- Two of these uprights hold the front of an electronics tray above a steel plate in a mobile robot.
- Datum: floor, midway between the drive wheels; x aft, y right, z up.
- Plate: top at z = 104, 4 thick. Tray: 2 mm sheet, underside at z = 272. Both have 3.4 holes at x = -229, y = ±80.
- A safety laser scanner at x = -290, y = 0 looks past the posts at z = 125 to 161. Its fan reaches 125° to each side of straight ahead and must stay free, which leaves 4 mm from the post's axis.
- Load: 20 N on each post, three times that in a shock.
- Indoors; 400 a year.

The scanner decides the thickness. Its fan passes 4 mm from the axis, so anything over 8 mm across would hide part of the view. I choose 6 mm, which leaves 1 mm for a post that leans slightly.

Thinner gains little: a 4 mm bar would leave only 0.5 mm of wall round an M3 thread. At 6 mm the wall is 1.5. A 6 mm steel bar 168 mm long with pinned ends buckles at about 4 kN, against a shock load of 60 N.

The post is bright 303 stainless bar, faced to 168 mm, the distance between plate and tray. It needs no coating that would add to its diameter. Each end has an M3 thread 8 mm deep and a 0.3 mm chamfer, so a screw through each sheet holds it and either end can go up.

CAD program (OpenSCAD, mm):

```openscad
// Tray post. The origin is the middle of its lower end, which stands on the plate at z = 104 over the floor; z is up.

$fn = 96;

PITCH = 0.5;  // M3
BRIDGE_T = 4;
CASTER_H = 100;
BRIDGE_TOP = CASTER_H + BRIDGE_T;
POST_D = 6;
POST_THREAD = 8;
SHELF_Z = 272;
CHAMFER = 0.3;
eps = 0.01;

length = SHELF_Z - BRIDGE_TOP;

// Down from z = 0
module hole(d, depth) {
    translate([0, 0, -depth])
        cylinder(d = d, h = depth + eps);
}

module blind_thread(d, thread, drilled) {
    hole(d, thread);
    hole(d - PITCH, drilled);
}

module rod(r, h, c) {
    rotate_extrude()
        polygon([[0, 0], [r - c, 0], [r, c], [r, h - c], [r - c, h], [0, h]]);
}

difference() {
    rod(POST_D / 2, length, CHAMFER);

    // Lower end
    mirror([0, 0, 1])
        blind_thread(3, POST_THREAD, POST_THREAD + 3);

    // Upper end
    translate([0, 0, length])
        blind_thread(3, POST_THREAD, POST_THREAD + 3);
}
```
